This is the body of a small seated astronaut in a water toy, and it joins the head and both arms to the cockpit. Measure from the centre of the cockpit's round well, on its floor. The well is 42 mm across and its floor 1.2 mm thick; two 2.2 × 8 mm thread-forming screws come up through it 1.9 mm behind centre and 13 mm to each side. The helmet is two shells that close from front and rear. Its underside is 15.2 mm up and 2 mm thick, with a 14.2 × 16.2 mm hole centred 0.5 mm behind the datum. Each arm has a 3 mm peg, 3 mm long, entering 19.2 mm out to the side, 9 mm up and 0.3 mm ahead of centre, and is glued in. A child may pull the head with 50 N, often when wet. 100,000 are needed a year.

The body must trap the helmet, take two pegs and hold 50 N, so I mould it in ABS as a hollow shell, 1.5 mm thick and open below.

The neck is 14 × 16 mm and ends in a 17 × 19 mm flange. The helmet's shells close under this flange, in a groove 2.35 mm high for their 2 mm wall, so the head needs no fastener to the body. With 50 N spread round the neck and acting 1.5 mm out, the 1.5 mm flange bends at under 4 MPa.

Two inner bosses take the screws, which reach 6.8 mm into them. The wall alone is too thin for the arms' pegs, so pads behind the shoulders let the holes go 3 mm deep. Flat shoulders give the arms a square seat.

The neck groove and the arm holes lie across the mould's draw; two side jaws form them all. A small backpack behind the shoulders is styling.

The part in FreeCAD (millimetres):

```python
"""Torso. x runs rearward, y across and z up; the centre of the well's floor is at (81.7, 0, 35)."""

import math
import FreeCAD as App
import Part
from FreeCAD import Vector

THIN = 1.5
DRAFT = 0.7
GAP = 0.1
PILOT = 1.8
BOSS = 4.4
TUB_FLOOR = 35
HEAD = (82.2, 0, 69.6)
HELMET_BOTTOM = -19.4
HELMET_WALL = 2
NECK = (14, 16)
NECK_FLANGE = (17, 19)
TORSO = [(TUB_FLOOR, 16.6, 19.4), (39, 16.35, 19.15), (43, 16, 18.8), (46.2, 15.1, 17.9), (47.8, 13, 15.6)]  # (z, half depth, half width)
TORSO_X, TORSO_SCREW_Y, SHOULDER_Y, SHOULDER_Z, ARM_X, PEG_D = 83.6, 13, 19.3, 44, 81.4, 3
Y = Vector(0, 1, 0)
Z = Vector(0, 0, 1)


def oblong(u0, u1, v0, v1, z, radius=0):
    """A closed rectangular wire at height z, with rounded corners if there is a radius."""
    if not radius:
        return Part.makePolygon([Vector(u, v, z) for u, v in ((u0, v0), (u1, v0), (u1, v1), (u0, v1), (u0, v0))])
    r = radius
    k = r * (1 - math.sqrt(0.5))
    # start of each side, its end, and the middle of the corner after it
    sides = [
        ((u0 + r, v0), (u1 - r, v0), (u1 - k, v0 + k)),
        ((u1, v0 + r), (u1, v1 - r), (u1 - k, v1 - k)),
        ((u1 - r, v1), (u0 + r, v1), (u0 + k, v1 - k)),
        ((u0, v1 - r), (u0, v0 + r), (u0 + k, v0 + k)),
    ]
    edges = []
    for (start, end, middle), following in zip(sides, sides[1:] + sides[:1]):
        a, b, m, c = [Vector(u, v, z) for u, v in (start, end, middle, following[0])]
        edges.append(Part.LineSegment(a, b).toShape())
        edges.append(Part.Arc(b, m, c).toShape())
    return Part.Wire(edges)


def prism(sides, z, length, radius=0, draft=0):
    """An oblong drawn up or down from height z; a positive draft narrows it."""
    u0, u1, v0, v1 = sides
    base = oblong(u0, u1, v0, v1, z, radius)
    if not draft:
        return Part.Face(base).extrude(Vector(0, 0, length))
    grow = -abs(length) * math.tan(math.radians(draft))
    end = oblong(u0 - grow, u1 + grow, v0 - grow, v1 + grow, z + length, radius + grow if radius else 0)
    return Part.makeLoft([base, end], True, True)


def brick(x0, x1, y0, y1, z0, z1):
    return Part.makeBox(x1 - x0, y1 - y0, z1 - z0, Vector(x0, y0, z0))


def post(at, way, d, length, draft=0):
    """A round post or hole, d across where it starts; a positive draft widens it along its way."""
    if draft:
        return Part.makeCone(d / 2, d / 2 + length * math.tan(math.radians(draft)), length, Vector(*at), way)
    return Part.makeCylinder(d / 2, length, Vector(*at), way)


def pilot(at, way, depth):
    """The tapered hole in which a screw forms its thread."""
    return post(at, way, PILOT, depth, -0.5)


def oval(z, u, v, half_u, half_v):
    """An elliptical wire at height z, longest along y."""
    ellipse = Part.Ellipse(Vector(u, v + half_v, z), Vector(u - half_u, v, z), Vector(u, v, z))
    return Part.Wire([ellipse.toShape()])


def pair(*solids):
    """Each solid and its mirror image on the other side."""
    return [s for solid in solids for s in (solid, solid.mirror(Vector(0, 0, 0), Y))]


def trunk(inset):
    form = Part.makeLoft([oval(z - inset * 0.9, TORSO_X, 0, a - inset, b - inset) for z, a, b in TORSO], True, False, False, 8)
    collar = post((TORSO_X, 0, TORSO[-1][0] - 2), Z, 2 * (TORSO[-1][1] - 0.3 - inset), HEAD[2] + HELMET_BOTTOM - TORSO[-1][0] + 1.9 - inset, -2)
    # the collar's seam lies at the side, where the screw boss covers it
    return form.fuse(collar.rotated(Vector(TORSO_X, 0, 0), Z, 90))


z, x = HEAD[2] + HELMET_BOTTOM, HEAD[0]

backpack = prism((TORSO_X + 13.5, TORSO_X + 17, -5, 5), 46.8, TUB_FLOOR - 47.8, 1.2, -1.2)
backpack = backpack.makeFillet(0.9, [e for e in backpack.Edges if e.BoundBox.ZMin > 46.7])

# trunk, backpack and shoulders run 1 mm below the floor and are trimmed level together
torso = trunk(0)
underside = min(torso.Faces, key=lambda f: f.CenterOfMass.z)
torso = torso.fuse(underside.extrude(Vector(0, 0, -1)))
torso = torso.fuse(backpack)
torso = torso.fuse(pair(prism((ARM_X - 4.5, ARM_X + 4.5, 16, SHOULDER_Y - GAP), TUB_FLOOR + 11.5, -12.5, 1, -0.5)))  # shoulders
torso = torso.fuse(prism((x - NECK[0] / 2, x + NECK[0] / 2, -NECK[1] / 2, NECK[1] / 2), z - 1, HELMET_WALL + 2, 3))
torso = torso.fuse(prism((x - NECK_FLANGE[0] / 2, x + NECK_FLANGE[0] / 2, -NECK_FLANGE[1] / 2, NECK_FLANGE[1] / 2), z + HELMET_WALL + 0.25, THIN, 4))
torso = torso.cut(brick(50, 110, -30, 30, 30, TUB_FLOOR))
torso = torso.cut(trunk(THIN))
torso = torso.cut(prism((x - NECK[0] / 2 + THIN, x + NECK[0] / 2 - THIN, THIN - NECK[1] / 2, NECK[1] / 2 - THIN), z - 3, 8, 1.5, 1))
torso = torso.fuse(pair(post((TORSO_X, TORSO_SCREW_Y, TUB_FLOOR), Z, BOSS, 14, 0.5).common(trunk(0.7))))
torso = torso.fuse(pair(prism((ARM_X - 2.6, ARM_X + 4, 14.4, 19), SHOULDER_Z - 2.6, 7, 0, -DRAFT).common(trunk(0.7))))  # pads behind the arms' holes
torso = torso.cut(pair(pilot((TORSO_X, TORSO_SCREW_Y, TUB_FLOOR), Z, 10), post((ARM_X, SHOULDER_Y + 1, SHOULDER_Z), -Y, PEG_D + GAP, 4.1)))

result = torso
Part.show(result)
```
